Across each narrow end of a steel cabinet, a rail closes the band between the lower panel and the window above. Heights run from the floor: the lower opening ends at 680 mm and the window opening begins at 780 mm. The rail fits between two corner posts whose flanges stand 760 mm apart. The foot of a 5 mm window pane leans against its inner side, 25 mm behind the cabinet's face, pressed there by foam. Somebody may push on the middle of the rail with 300 N. Hands touch its edges, and it is painted with the cabinet. Two go into each cabinet, 200 a year.

A flat 2 mm strip, 100 mm high, has a second moment of only 67 mm⁴ against a push from outside. Folding a flange along each long edge raises it to about 14,000 mm⁴ for nearly half as much steel again.

So the rail is a channel of 2 mm DC01, 760 mm long, 100 mm high and 25 mm deep, laser-cut and folded to 2 mm inside radii. The 300 N push gives 57 N·m. At the flange tips that is about 82 MPa, and the middle yields 0.9 mm.

The 25 mm depth also brings the upper flange's edge to the pane, which rests against it. The ends are cut square, to weld between the posts. There are no holes, since nothing is screwed to this rail. All exposed cut edges are broken 0.3 mm.

The part in CadQuery (millimetres):

```python
"""End middle rail, drawn lying on its outer face: z = 0 is the cabinet's face, and y runs up from the rail's middle, 730 above the floor."""

import cadquery as cq

HEAVY_SHEET = 2
EDGE_BREAK = 0.3  # on both sides of the cut edges that a hand can meet
RETURN = 25  # depth of doors, and of the flanges round each opening
END_OPENING = 760
LOWER_Z, UPPER_Z = (160, 680), (780, 1755)  # sill and head of the lower and upper openings
RAIL_Z = {"middle": (LOWER_Z[1], UPPER_Z[0])}
STANDING = (True, True, False)

height = RAIL_Z["middle"][1] - RAIL_Z["middle"][0]

# A web on z = 0 with two flanges that rise to depth.
inside = (
    cq.Workplane("XY", origin=(0, 0, HEAVY_SHEET))
    .box(END_OPENING, height - 2 * HEAVY_SHEET, RETURN - HEAVY_SHEET, centered=STANDING)
    .edges("|X and <Z")
    .fillet(HEAVY_SHEET)
)
rail = (
    cq.Workplane("XY")
    .box(END_OPENING, height, RETURN, centered=STANDING)
    .edges("|X and <Z")
    .fillet(2 * HEAVY_SHEET)
    .cut(inside)
)

# The outline on both sides of the sheet
rail = rail.faces("<X or >X or >Z").edges("not (|Y and >Z)").chamfer(EDGE_BREAK)

result = rail
```
